Each suction pad of a door gripper hangs from two M12 threaded rods, 96 mm apart, that pass on either side of a steel rail 60 mm wide, whose corners are rounded to a radius of 6 mm. The hanger lies across the rail's top and holds both rods, with a nut above and below it for setting the pad's height. A pad pulls with up to 600 N, along a line 100 mm to one side of the rail's middle, and when the leaf stands upright it also pushes 100 N sideways, along the hanger, about 210 mm below it. With four to a gripper, 6,000 are needed a year.

The rods stand 18 mm outside the rail's flanks, so the hanger is a short cantilever on both sides. The rail's flat top ends 6 mm inside its flanks, which makes the lever 24 mm. The pull acts outside both rods, so the nearer one takes 600 × 148 / 96 = 925 N. The sideways push can add 100 × 210 / 96 = 219 N to it: 1,144 N × 24 mm = 27.5 N m.

A flat S235 plate of 136 × 50 × 10 mm takes that with 33 MPa, so strength leaves much in hand. It is laser cut, tumbled and welded to the rail; a flat blank with two holes needs no other work.

The holes are 13.5 mm, which lets the rods find their place after welding has moved things a little. The plate runs 20 mm past each hole's middle, so an M12 nut, 10.4 mm from middle to corner, bears fully. The lower nut clears the rail by 7.6 mm.

The part in OpenSCAD (millimetres):

```openscad
// Hanger.

$fn = 96;

CLEAR_12 = 13.5;
GRIPPER_PLATE = 10;
STUD_X = 48;
eps = 0.01;

module oblong(u0, u1, v0, v1, r) {
    hull()
        for (u = [u0 + r, u1 - r], v = [v0 + r, v1 - r])
            translate([u, v]) circle(r);
}

// A flat piece with holes (diameter, places).
module plate(thickness, d, places) {
    difference() {
        linear_extrude(thickness) children();
        for (p = places)
            translate([p[0], p[1], -eps])
                cylinder(d = d, h = thickness + 2 * eps);
    }
}

plate(GRIPPER_PLATE, CLEAR_12, [[STUD_X, 0], [-STUD_X, 0]])
    oblong(-68, 68, -25, 25, 6);
```
